This upright carries the sliding mast of a wall plastering robot. Heights are from its lower edge, sideways sizes from its centre. Four M8 screws at height 10, at 27 and 80 mm either side, hold it to a shoe 200 mm wide. In front, six guide blocks with 63 mm flanges stand 60 mm either side at heights 425, 675 and 925, each with M6 threads on 53 × 40 mm; the two rows must run parallel. Behind, a winch gearbox takes M6 screws on 44 × 54 mm, centred 60 mm right at 504, and a brace takes M6 at 793 and 835, 44 mm either side. A 54 mm rope sheave, 16 mm wide on a 12 mm axle, runs through it at 751; two M5 screws, 27 mm either side, hold the axle, which is 66 mm long. Also behind, a bracket on which the mast's shock absorber lands takes M6 in the middle at 894 and 958, a limit switch's angle M6 76 mm left at 377 and 425, and a cable tie M4 82 mm left at 498. Also in front, a stop for the mast takes M6 91 mm left at 390, a slack-rope switch M3 24 mm right at 671 and 14 mm right at 693, and a cable tie M4 11 mm left at 550. Left and right are as seen from behind. The mast pushes the top blocks back with 720 N and pulls the lowest forward with 520 N. 200 a year.

Six blocks must share one plane, or the mast binds. I take 200 × 20 mm flat bar in 6061-T6, 965 mm long, and mill all six seats 1 mm deep in one set-up, with the bar shimmed where it lies hollow, so the bar's own bow does not matter; clamped flat, it would spring back and bend the seats with it.

The seats leave a rib 56.5 mm wide in the middle. The right row bears against its edge; the left row keeps 0.5 mm of play and is set by the rails, so the two rows never fight each other.

Block screws enter from behind, in counterbores 9 mm deep, which leave 10 mm of metal under the heads. The winch's threads are blind, 12 mm deep; the brace's go through.

The sheave runs in a slot 16.5 × 57 mm. Its axle lies in a groove milled 12 mm deep from the rear, which leaves 7 to 8 mm of plate in front of it. The outer 60 mm on each side are still 19 mm thick there and carry the bending.

The part in CadQuery (millimetres):

```python
"""Back plate. Rear face on x = 0, lower edge on z = 0, right toward -y.

The heights among the constants are from the floor; own() takes off SHOE_Z, the height of the lower edge.
"""

import cadquery as cq

PITCH = {3: 0.5, 4: 0.7, 5: 0.8, 6: 1, 8: 1.25, 10: 1.5, 12: 1.75, 16: 2}
CORE = {3: 2.5, 4: 3.3, 5: 4.2, 6: 5, 8: 6.8, 10: 8.5, 12: 10.2, 16: 14}
CLEAR = {3: 3.4, 4: 4.5, 5: 5.5, 6: 6.6, 8: 9, 10: 11, 12: 13}
SUNK = {4: 8, 5: 10, 6: 11, 8: 14, 10: 17}  # counterbores for ISO 4762 heads
PLATE = 20  # aluminium flat bar
PLATFORM_Z = 740
PLATFORM_T = 40
SHOE_Z = PLATFORM_Z + PLATFORM_T
GEAR_FEET = [(u, w) for u in (-27, 27) for w in (-22, 22)]
MAST_W = 200
MAST_D = 40
RAIL_Y = 60
GUIDE_H = 30
SEAT = 1
SEAT_PLAY = 0.5
MAST_BLOCK_HOLES = [(u, v) for u in (-26.5, 26.5) for v in (-20, 20)]  # HGW20CC
BLOCK_Z = (1205, 1455, 1705)
BLOCK_W = 63
STOP_Y = 91
STOP_Z = 1170
BACK_X, BACK_TOP = -MAST_D / 2 - GUIDE_H - PLATE, 1745
BACK_BOLT_Y, HEAD_DEPTH = (-80, -27, 27, 80), 9
BLOCK_SEAT_Z, BLOCK_SEAT_R = 1140, 10
BLOCK_SEAT_Y = (BLOCK_W / 2 - RAIL_Y, RAIL_Y - BLOCK_W / 2 - SEAT_PLAY)  # the right row bears on its shoulder, the left row floats
SK20 = (20, 31, 42, 60, 20, 6, 5)
STRUT_HEAD = (BACK_X - SK20[1], 1594)
STRUT_SUPPORT_Y = 44
WINCH_Y = -60
WINCH_Z = 1284
ROPE_GUARD = 1.5
SHEAVE_D = 54
SHEAVE_HUB_W = 16
SHEAVE_BORE = 12
SHEAVE_Z, SHEAVE_SLOT_L, SHEAVE_AXLE_L, SHEAVE_SCREW_Y = 1531, SHEAVE_D + 2 * ROPE_GUARD, 66, 27
SLACK_AT = (-19, 1462)
SLACK_HOLES = [(-5, -11), (5, 11)]
SLACK_TIE_AT = (22, 1330)
REST_SCREW_Z = (1674, 1738)
ANGLE_SCREW_Y = 76
ANGLE_SCREW_Z = (1157, 1205)
TIE_SCREW_Y = 11
CORD_LINE = [(-76, 93, 1276), (-76, 93, 1296), (-85, 124, 1340), (-88, 145, 1410), (-86, 143, 1790), (-76.5, 141, 1945), (-76.5, 118, 1945)]
STRUT_HEAD_BOLTS = [(v * STRUT_SUPPORT_Y, STRUT_HEAD[1] + u * SK20[2] / 2) for v in (-1, 1) for u in (-1, 1)]
BLOCK_PLACES = [(v * RAIL_Y, z) for v in (-1, 1) for z in BLOCK_Z]
BLOCK_BOLTS = [(y + u, z + v) for y, z in BLOCK_PLACES for u, v in MAST_BLOCK_HOLES]
WINCH_BOLTS = [(WINCH_Y + w, WINCH_Z + u) for u, w in GEAR_FEET]
BACK_BOLTS = [(y, SHOE_Z + PLATE / 2) for y in BACK_BOLT_Y]
SHEAVE_BOLTS = [(v * SHEAVE_SCREW_Y, SHEAVE_Z) for v in (-1, 1)]
REST_BOLTS = [(0, z) for z in REST_SCREW_Z]
ANGLE_BOLTS = [(ANGLE_SCREW_Y, z) for z in ANGLE_SCREW_Z]
CORD_BOLTS = [(CORD_LINE[0][1] - TIE_SCREW_Y, CORD_LINE[0][2] + 2)]
STOP_BOLTS = [(STOP_Y, STOP_Z)]
SLACK_BOLTS = [(SLACK_AT[0] + u, SLACK_AT[1] + v) for u, v in SLACK_HOLES]
SLACK_TIE_BOLTS = [(SLACK_TIE_AT[0] - TIE_SCREW_Y, SLACK_TIE_AT[1])]


def window(y0, y1, z0, z1, x0, x1, r):
    """A block with its edges along x rounded."""
    return (
        cq.Workplane("XY")
        .box(x1 - x0, y1 - y0, z1 - z0, centered=False)
        .edges("|X")
        .fillet(r)
        .translate((x0, y0, z0))
    )


def holes(centres, d, a, b):
    return cq.Workplane("YZ", origin=(a, 0, 0)).pushPoints(centres).circle(d / 2).extrude(b - a)


def tapped(centres, size, mouth, end):
    """Blind tapped holes, drilled three pitches deeper than the thread."""
    drilled = end + 3 * PITCH[size] * (1 if end > mouth else -1)
    return holes(centres, size, mouth, end).union(holes(centres, CORE[size], mouth, drilled))


def sunk(centres, size, mouth, far, depth):
    """Counterbored holes for cap screws."""
    seat = mouth + depth * (1 if far > mouth else -1)
    return holes(centres, CLEAR[size], mouth, far).union(holes(centres, SUNK[size], mouth, seat))


SHEAVE_SLOT_W, SHEAVE_SLOT_R, AXLE_GROOVE_L = SHEAVE_HUB_W + 0.5, 3.5, SHEAVE_AXLE_L + SHEAVE_BORE + 2
CORD_THREAD, WINCH_THREAD, STOP_THREAD, SLACK_THREAD = 10, 12, 12, 8


def own(points):
    return [(y, z - SHOE_Z) for y, z in points]


sheave = SHEAVE_Z - SHOE_Z
plate = cq.Workplane("XY").box(PLATE, MAST_W, BACK_TOP - SHOE_Z, centered=(False, True, False))
for y0, y1 in ((-MAST_W, BLOCK_SEAT_Y[0]), (BLOCK_SEAT_Y[1], MAST_W)):
    plate = plate.cut(window(y0, y1, BLOCK_SEAT_Z - SHOE_Z, BACK_TOP, PLATE - SEAT, PLATE, BLOCK_SEAT_R))

sheave_slot = window(
    -SHEAVE_SLOT_W / 2, SHEAVE_SLOT_W / 2,
    sheave - SHEAVE_SLOT_L / 2, sheave + SHEAVE_SLOT_L / 2,
    0, PLATE, SHEAVE_SLOT_R,
)
axle_groove = (
    cq.Workplane("YZ")
    .center(0, sheave)
    .slot2D(AXLE_GROOVE_L, SHEAVE_BORE + 0.2)
    .extrude(SHEAVE_BORE)
)

result = (
    plate
    .cut(sunk(own(BLOCK_BOLTS), 6, 0, PLATE, HEAD_DEPTH))
    .cut(tapped(own(WINCH_BOLTS), 6, 0, WINCH_THREAD))
    .cut(sunk(own(BACK_BOLTS), 8, PLATE, 0, HEAD_DEPTH))
    .cut(holes(own(STRUT_HEAD_BOLTS + REST_BOLTS + ANGLE_BOLTS), 6, 0, PLATE))
    .cut(sheave_slot)
    .cut(axle_groove)
    .cut(holes(own(SHEAVE_BOLTS), 5, 0, PLATE))
    .cut(tapped(own(CORD_BOLTS), 4, 0, CORD_THREAD))
    .cut(tapped(own(STOP_BOLTS), 6, PLATE - SEAT, PLATE - SEAT - STOP_THREAD))
    .cut(tapped(own(SLACK_BOLTS), 3, PLATE, PLATE - SLACK_THREAD))
    .cut(tapped(own(SLACK_TIE_BOLTS), 4, PLATE, PLATE - CORD_THREAD))
)
```
